Four of these hang two camera rods under a drone's battery tray, 1,200 a year in all.

- Each holds one 10 mm rod in a rubber bush. The bush needs a round hole of 13 mm, 7.5 mm long, and has a 15.5 mm flange at each end.
- The rod's centre line is 10.5 mm below the tray's underside.
- Two M2 screws come down through the tray, 7.5 mm either side of the rod, and reach 4.5 mm below it.
- The rods stick out 88 mm in front of the forward pair, and the pairs are 117 mm apart. A 2 kg camera at the very front pulls each forward hanger down with about 18 N.
- The bush is pushed in by hand and must not be cut.
- Outdoors, with constant vibration.

An 18 N pull is small; what sets the size is room for two threads beside a 13 mm hole. I mill the hanger from flat 6061-T6 bar, 7.5 mm thick to suit the bush, and tap its top in a jig.

The lower half is round, with a 10.5 mm radius about the rod, which leaves a 4 mm ring around the hole. The upper half is square, so it has a flat 21 mm wide against the tray that keeps the hanger from rocking.

The M2 threads are 6.5 mm deep, so the screws never reach the bottom. About 1.1 mm of metal is left between the threads' ends and the hole.

Both rims of the hole have a 0.4 mm chamfer. It lets the bush's flange fold through without being cut.

CAD program (CadQuery, mm):

```python
"""Rail hanger. The rail runs along z; the face toward +y lies against the tray."""

import cadquery as cq

LEAD_IN = 0.4
M2 = 2
TAP_DEPTH = 6.5  # blind holes for screws 6 long
HANGER_R, HANGER_T, HANGER_BORE, HANGER_SCREW = 10.5, 7.5, 13, 7.5

hanger = (
    cq.Workplane("XY")
    .moveTo(-HANGER_R, 0)
    .threePointArc((0, -HANGER_R), (HANGER_R, 0))
    .lineTo(HANGER_R, HANGER_R)
    .lineTo(-HANGER_R, HANGER_R)
    .close()
    .moveTo(0, 0)
    .circle(HANGER_BORE / 2)
    .extrude(HANGER_T / 2, both=True)
    .edges(cq.selectors.RadiusNthSelector(0))
    .chamfer(LEAD_IN)
    .faces(">Y")
    .workplane(origin=(0, HANGER_R, 0))
    .pushPoints([(HANGER_SCREW, 0), (-HANGER_SCREW, 0)])
    .hole(M2, TAP_DEPTH)
)

result = hanger
```
